Under a drone's plastic tank, each landing skid passes as a straight tube; saddles hold it there. Datum: the tube's axis, z up.

- Tube: 28 mm before it is painted, pressed against the tank's flat underside at z=14.
- Tank: M4 threads at 22 mm either side of the axis, upright. Two saddles share a tube, 184 mm apart.
- The tube must neither rattle nor slide.
- Load: when one foot lands first with 344 N, 304 mm outside the nearer saddle, the farther one is pulled down with 344 x 304 / 184 = 568 N.
- The threads' places scatter by about 0.5 mm, because the tank shrinks.
- Mud and pesticide.
- Yearly need: 1,600 pieces.

Every section along the tube is the same, so the saddle is cut from an extruded 6063-T6 profile, in 30 mm lengths, and only its two screw holes are drilled.

A U with 2.7 mm walls holds the tube from below. Its ears, 6 mm thick, reach out to 28 mm either side and end 0.3 mm short of the tank. The screws close that gap and squeeze the tube against the tank, so it can't rattle.

Each screw takes 284 N of the 568 N. The ear sticks out 5 mm from the wall to the screw, so it bends with 1.4 N m, or about 8 MPa. The 2.7 mm wall is the weaker spot: its middle lies 6.35 mm from the screw, so it bends with 1.8 N m, or about 49 MPa. 6063-T6 yields at about 170 MPa, so both hold. The holes are 5.2 mm for M4, which takes up the scatter of the threads.

The U is 28.6 mm wide, with its floor at z = -14. Paint adds about 0.15 mm to the tube, and the profile's width varies by about 0.2 mm, so a U of 28.0 mm could come out 0.35 mm too narrow, and many saddles wouldn't go on. At 28.6 mm even the narrowest leaves the tube 0.25 mm of play.

Below the tube the profile continues as a hollow box, 26 mm wide, down to z = -36. Anodising protects it.

The part in build123d (millimetres):

```python
"""Skid saddle."""

import math
from build123d import *

TANK_SCREW_HOLE = 5.2  # wide, as the inserts' places scatter with the tank's shrinkage
SKID_D = 28
SADDLE_W = 30
SADDLE_SCREW = 22
SADDLE_EAR = 6
SADDLE_U = 28.6  # wide, as paint thickens the tube and the profile's width varies
CUT = Mode.SUBTRACT
Z = Vector(0, 0, 1)
SIDES = (-1, 1)


def tan(angle):
    return math.tan(math.radians(angle))


def about_y(half):
    """An outline from its half, mirrored about its second axis."""
    return [*half, *((-a, b) for a, b in reversed(half) if a)]


def peg(at, way, d, length, draft=0):
    plane = Plane(Vector(at), z_dir=way)
    return Solid.make_cone(d / 2, d / 2 - length * tan(draft), length, plane) if draft else Solid.make_cylinder(d / 2, length, plane)


def holes(places, way, d, depth, draft=0):
    add([peg(at, way, d, depth, draft) for at in places], mode=CUT)


def saddle_section():
    top = SKID_D / 2 - 0.3  # short of the tank, so that the screws squeeze the tube
    with BuildSketch() as section:
        Polygon(*about_y([(13, -36), (13, -15), (17, -8), (17, top - SADDLE_EAR), (SADDLE_SCREW + 6, top - SADDLE_EAR), (SADDLE_SCREW + 6, top)]), align=None)
        fillet(section.vertices(), 1)
        with Locations((0, (SADDLE_U - SKID_D) / 2)):  # so that the floor touches the tube
            Circle(SADDLE_U / 2, mode=CUT)
            Rectangle(SADDLE_U, 20, align=(Align.CENTER, Align.MIN), mode=CUT)
        with Locations((0, -25)):
            RectangleRounded(20, 16, 2, mode=CUT)
    return section.sketch


with BuildPart() as saddle:
    extrude(Plane.YZ * saddle_section(), SADDLE_W / 2, both=True)
    holes([(0, s * SADDLE_SCREW, 0) for s in SIDES], Z, TANK_SCREW_HOLE, SKID_D)

result = saddle.part
```
